Two posts stand at the back corners of a guarded robot bay, 1,600 mm apart between centres. All heights are above the floor.

- The post stands on a welded foot plate at 60 mm and carries a welded top beam at 2,450 mm.
- Frame members up to 80 mm wide are welded to its front and inner faces.
- Two clear rear panes are screwed to its back face with M6 on the centre line: at 200, 570 and 940 mm, and at 1,055, 1,725 and 2,395 mm.
- A panel support block is held by one M6 on the face toward the bay, at 2,285 mm.
- It carries up to 5 kN down to the floor.
- 40 a year, left and right together. The hall is wet.

The post has to offer an 80 mm face to the members welded to it, and flat walls for panes and block. An 80 x 80 x 3 mm hollow section in S235 does both. It is sawn to 2,390 mm, drilled, and painted with the frame.

Its wall area is about 900 mm², so 5 kN gives under 6 MPa. Buckling is remote too: as a pinned strut over its full length it would carry more than 100 kN.

The wall cannot hold a useful M6 thread, so the holes are 9 mm, for rivet nuts. Six lie in the back face. The support block needs only one hole, on the inner side, but I drill both side walls at that height. The same post then stands left or right, and nobody can weld in the wrong hand. Left open, the spare hole on the outer side would let water from the hall run in and stand on the foot plate. So I close it after painting with a push-in plastic plug, made for a 9 mm hole in a 3 mm wall.

The part in CadQuery (millimetres):

```python
"""Rear post, along z about its middle, which stands 1,255 mm above the floor; y points to its back."""

import cadquery as cq


def row(count, pitch, middle=0):
    return [middle + (k - (count - 1) / 2) * pitch for k in range(count)]


RIVET_NUTS = {4: (6, 11), 5: (7, 13), 6: (9, 15), 8: (11, 18)}
NUT_HOLE = {d: outside for d, (outside, _) in RIVET_NUTS.items()}
BEAM = (80, 80, 3)  # w, h, wall
SILL_Z = 60
TOP_Z = 2450
POST_L, POST_Z = TOP_Z - SILL_Z, (TOP_Z + SILL_Z) / 2
REAR_PANES, PANE_END = {"Rear pane": (1725, 1450), "Low rear pane": (570, 850)}, 55  # the panes' middles above the floor, and their heights
PANE_BLOCK_Z = 2285


def box_tube(section, length):
    """EN 10219 hollow section along z, about its middle."""
    w, h, wall = section
    bore = cq.Workplane("XY").box(w - 2 * wall, h - 2 * wall, length).edges("|Z").fillet(wall)
    return cq.Workplane("XY").box(w, h, length).edges("|Z").fillet(2 * wall).cut(bore)


w, h, wall = BEAM
pane_holes = (
    cq.Workplane("XZ", origin=(0, h / 2, 0))
    .pushPoints([(0, z + dz - POST_Z) for z, height in REAR_PANES.values() for dz in row(3, height / 2 - PANE_END)])
    .circle(NUT_HOLE[6] / 2)
    .extrude(wall)
)
# the inner hole takes the block's rivet nut, the outer one a plastic plug after painting
block_holes = (
    cq.Workplane("YZ", origin=(0, 0, PANE_BLOCK_Z - POST_Z))
    .circle(NUT_HOLE[6] / 2)
    .extrude(w / 2, both=True)
)

result = box_tube(BEAM, POST_L).cut(pane_holes).cut(block_holes)
```
